The motor covers of our robot are boxes of thin sheet, and a 1.5 mm edge would cut into the foam they seal on. Design the piece in the cover's mouth that bears on the foam instead. 900 a year, hosed down daily.

The cover is 150 × 178 mm outside, with 14 mm corners and a 1.52 mm wall. Its mouth stops 1.6 mm off the robot's wall. The foam lies inside the mouth, about 8 mm wide from the cover's inner face, and is to be pressed from 5 mm to 3.4.

Four hexagonal tie rods, 10 mm across flats, run through the cover, each 13 mm in from two outer sides. Nuts on their far ends pull the cover on. They also carry a fan plate inside the cover, whose edge lies 7 mm in from the cover's outside. The cover is drawn off over rods and plate for service.

The foam needs a flat face, and the brake cannot turn a lip inward round the cover's 14 mm corners. So the face is a separate frame, laser-cut from 3.04 mm 304 and welded into the mouth.

Its outer edge is 0.1 mm clear of the cover's inside all round, enough to drop in and weld. The inner edge lies 6 mm in from the cover's outside, which leaves a face 4.4 mm wide, nearly three times the bare sheet's edge.

It cannot be much wider. A tie rod's corners come to about 7 mm from the cover's sides, and in the frame's rounded corners only some 0.8 mm is left as the cover slides over the rods, whichever way their corners point. Between the rods the fan plate leaves 1 mm.

The frame is set 1.8 mm inside the mouth. With the mouth 1.6 mm off the wall, the foam ends up at 3.4 mm. The thin edge outside it shields 1.8 mm of the foam's 3.4 from the direct jet; a jet along the wall still reaches the rest through the 1.6 mm gap.

The part in CadQuery (millimetres):

```python
"""Cover rim. Welded into the cover's mouth: the face that bears on the gasket.

The origin is on the motor's axis, 72.5 mm in from the cover's outer sides at -x and -y; z = 0 is the face on the foam.
"""

import cadquery as cq

SHEET_T = 3.04
COVER_T = 1.52
WELD_GAP = 0.2  # on a diameter
LEG_HALF = 72.5
CORNER_R = 14
COVER_W = 150
COVER_H = 178
COVER_CENTRE = (COVER_W / 2 - LEG_HALF, COVER_H / 2 - LEG_HALF)
COVER_RIM = 6


def cover_block(inside=0):
    return (
        cq.Workplane("XY")
        .center(*COVER_CENTRE)
        .rect(COVER_W - 2 * inside, COVER_H - 2 * inside)
        .extrude(SHEET_T)
        .edges("|Z")
        .fillet(CORNER_R - inside)
    )


result = cover_block(COVER_T + WELD_GAP / 2).cut(cover_block(COVER_RIM))
```
